- Coloured trim that fills a pocket in the top of a small quadcopter's front right arm.
- Datum: the first of two 2.0 mm holes through the pocket's floor; x to the nose, y to the left, z up. The second hole is at (13.0, -13.3).
- Pocket corners: (-6.0, 1.2), (-4.6, 4.0), (0.9, 4.0), (17.4, -13.6), (16.3, -17.7), (13.9, -17.7). Its sides open upward by 3 degrees.
- Floor: z = -0.074x + 0.075y; 0.9 mm thick, with 2 mm free beneath.
- The arm has two slopes here, which the trim should carry on: z = 2.12 + 0.17x + 0.33y behind, z = 1.54 - 0.31x - 0.15y in front.
- It must stay put in crashes and when picked at, without glue.
- 100,000 a year.

The pocket gives the outline, so what I have to settle is the top and the hold. I mould it in orange ABS, which needs no paint and melts cleanly. The edge stays 0.1 mm inside the pocket's walls and leans with them, which also lets it leave the mould.

The top has two faces parallel to the arm's slopes, 0.1 mm above the rear one and 0.35 mm above the front one. They meet in a ridge, and the thickness runs from about 0.8 mm at the front edge to 2.1 mm.

Two pegs, 1.8 mm thick, go through the floor's holes; two of them also stop it turning. They are moulded 2.2 mm long, so 1.3 mm stands out below the floor. Heat turns that into a head 2.9 mm across and 0.5 mm high, which can't pull back through a 2 mm hole.

CAD program (FreeCAD, mm):

```python
"""Front right insert, drawn with its pegs melted over; staked = False gives it as moulded.

The origin is on the ground under the quadcopter's middle, x to the nose, y to the left, z up; the brief's datum lies at (37.5, -35, 83.86).
The points below are for the left arm, and the last step mirrors the body to the right.
"""

import math
import FreeCAD as App
import Part
from FreeCAD import Vector

WALL = 0.9
PLAY = 0.1
FRONT_BACK_FACET = ((2.6, 21, 84.6), (23.2, 19.2, 88.7), (62.5, 72.9, 77.9))
FRONT_FACET = ((33, 29, 85.9), (68, 66, 80.6), (35.8, 22.6, 84.1))
PEG_D, STAKE_D, STAKE_H = 2, 2.9, 0.5  # the pegs are melted over into heads
FRONT_INSERT = [(31.5, 33.8), (32.9, 31), (38.4, 31), (54.9, 48.6), (53.8, 52.7), (51.4, 52.7)]
FRONT_INSERT_BED = ((31.5, 33.8, 84.4), (51.4, 52.7, 81.5), (38.4, 31, 84.1))
FRONT_PEGS = [(37.5, 35), (50.5, 48.3)]

# A plane is a pair: a point on it and its unit normal.


def facet(points):
    """The plane through three points, facing up."""
    a, b, c = [Vector(*p) for p in points]
    normal = (b - a).cross(c - a).normalize()
    return a, normal if normal.z > 0 else normal * -1


def offset(plane, distance):
    """The plane moved along its normal."""
    point, normal = plane
    return point + normal * distance, normal


def height(plane, x, y):
    o, n = plane
    return o.z - (n.x * (x - o.x) + n.y * (y - o.y)) / n.z


def side_planes(rim, lean, level):
    """A plane on each side of a rim, leaning in toward the top (lean > 0) or the bottom."""
    planes = []
    for p, q in zip(rim, rim[1:] + rim[:1]):
        a, b = Vector(p[0], p[1], level), Vector(q[0], q[1], level)
        out = Vector(b.y - a.y, a.x - b.x, 0).normalize()
        normal = (b - a).cross(Vector(0, 0, 1) - out * math.tan(math.radians(lean)))
        planes.append((a, normal.normalize()))
    return planes


def faceted(planes, inset=0, low=55, high=105):
    """What lies behind all the planes, each moved in by inset."""
    body = Part.makeBox(240, 240, high - low, Vector(-120, -120, low))
    for plane in planes:
        point, normal = offset(plane, -inset)
        front = Part.makeBox(600, 600, 600, Vector(-300, -300, 0))
        front.Placement = App.Placement(point, App.Rotation(Vector(0, 0, 1), normal))
        body = body.cut(front)
    return body


def turned(profile):
    """A body of revolution about z from (radius, z) corners."""
    points = [Vector(r, 0, z) for r, z in profile]
    face = Part.Face(Part.makePolygon(points + points[:1]))
    return face.revolve(Vector(0, 0, 0), Vector(0, 0, 1), 360)


FRONT_BED = facet(FRONT_INSERT_BED)
FRONT_INSERT_TOP = [offset(facet(FRONT_BACK_FACET), 0.1), offset(facet(FRONT_FACET), 0.35)]


def pegs(places, bed, staked):
    """Pegs as moulded, or melted over under the shell."""
    r = PEG_D / 2 - PLAY
    length = WALL + STAKE_H * (STAKE_D / 2 / r) ** 2
    peg = turned([(0, -length), (r - 0.25, -length), (r, 0.25 - length), (r, 0.5), (0, 0.5)])
    bodies = []
    for place in places:
        body = peg.translated(place)
        if staked:
            head = Part.makeCylinder(STAKE_D / 2, 2 * length, place - Vector(0, 0, length))
            head = head.common(faceted([bed], WALL))
            body = body.fuse(head).cut(faceted([bed], WALL + STAKE_H))
        bodies.append(body)
    return bodies


staked = True
rim = FRONT_INSERT
bed = FRONT_BED
top = FRONT_INSERT_TOP
places = [Vector(x, y, height(bed, x, y)) for x, y in FRONT_PEGS]

level = height(bed, *rim[0])
sides = [offset(p, -PLAY) for p in side_planes(rim, -3, level)]
body = faceted(sides + [(bed[0], bed[1] * -1)] + top)
body = body.multiFuse(pegs(places, bed, staked)).removeSplitter()

result = body.mirror(Vector(0, 0, 0), Vector(0, 1, 0))
Part.show(result)
```
